A driverless tow tractor carries its 70 kg battery pack low in the chassis, in a bay that also ties the chassis together; this part is that bay, 120 a year. With x = 0 at the pack's middle and z = 0 at the hall floor (mm), side plates stand with their inner faces at y = ±353.5, each with a window 416 wide from z = 40 to 330, and floor plates butt against the bay at x = ±215, z = 155 to 161. Pack and slides are 405 wide in x, 410 at the tray's lips above the slides, and reach, with the pack's leads, from z = 48 to 301; packing bars at z = 90 fill the rest and bring the load into the bay's walls, also with the pack drawn out 440 through one side plate. Two 7 mm battery leads cross the front wall at z = 320, and a straight driver must reach M6 socket-head bolts from below at x = −160, 5 and 160, y = 318.

The pack hangs on the walls, not on the floor, and the side plates, welded on round their windows, hold the ends in shape. So a U with two folds is enough: S235 sheet, laser-cut, 3 mm thick with 3 mm inside radius. It is 707 mm long, to fit between the side plates.

The outside is 430 mm wide, where the floor plates meet it. That leaves 424 mm inside, or 9.5 mm a side for packing bar and shim. The slides load each wall in its own plane, where it is 263 mm deep, so thin sheet serves.

The floor's top lies at z = 40, 8 mm under the pack, and its underside clears the hall floor by 37 mm. The walls end at z = 300, 16 mm below the leads. Three 16 mm holes in the floor let the driver and the 10 mm bolt heads through.

The model, in FreeCAD:

```python
"""Battery well. Its z = 0 is the top of its floor, 40 mm above the hall floor, and its x = 0 the pack's middle.

WELL_X and CAB_BOLTS count from the vehicle's middle, 85 mm ahead of the pack's.
"""

import FreeCAD as App
import Part
from FreeCAD import Vector

BEND_R = {1.5: 1.5, 2: 2, 3: 3, 4: 4, 5: 5, 8: 10}  # inside radius by sheet thickness


def grid(xs, ys):
    return [(x, y) for x in xs for y in ys]


HALF_W = 375
PANEL_T = 1.5
PANEL_GAP = 15
SIDE_T = 5
SIDE_OUT = HALF_W - PANEL_T - PANEL_GAP
SIDE_IN = SIDE_OUT - SIDE_T
WELL_X, WELL_T, WELL_FLOOR, WELL_TOP = (-300, 130), 3, 40, 300
WELL_MID = sum(WELL_X) / 2
DRIVER_HOLE = 16  # for a straight driver and its bolt
CAB_BOLTS = grid((-245, -80, 75, 335), (318,))


def rounded_block(half, bottom, top, r):
    """A block as long as the well, its two long bottom edges rounded."""
    block = Part.makeBox(2 * half, 2 * SIDE_IN, top - bottom, Vector(-half, -SIDE_IN, bottom))
    edges = [e for e in block.Edges
             if abs(e.CenterOfMass.z - bottom) < 1e-6 and abs(e.CenterOfMass.y) < 1e-6]
    return block.makeFillet(r, edges)


def shifted(points, x, y):
    return [(u + x, v + y) for u, v in points]


def make_battery_well():
    half, high = (WELL_X[1] - WELL_X[0]) / 2, WELL_TOP - WELL_FLOOR
    r = BEND_R[WELL_T]
    well = rounded_block(half, -WELL_T, high, r + WELL_T)
    well = well.cut(rounded_block(half - WELL_T, 0, high, r))
    holes = [Part.makeCylinder(DRIVER_HOLE / 2, WELL_T + 2, Vector(x, y, -WELL_T - 1))
             for x, y in shifted(CAB_BOLTS[:3], -WELL_MID, 0)]
    return well.cut(holes).removeSplitter()


result = make_battery_well()
Part.show(result)
```
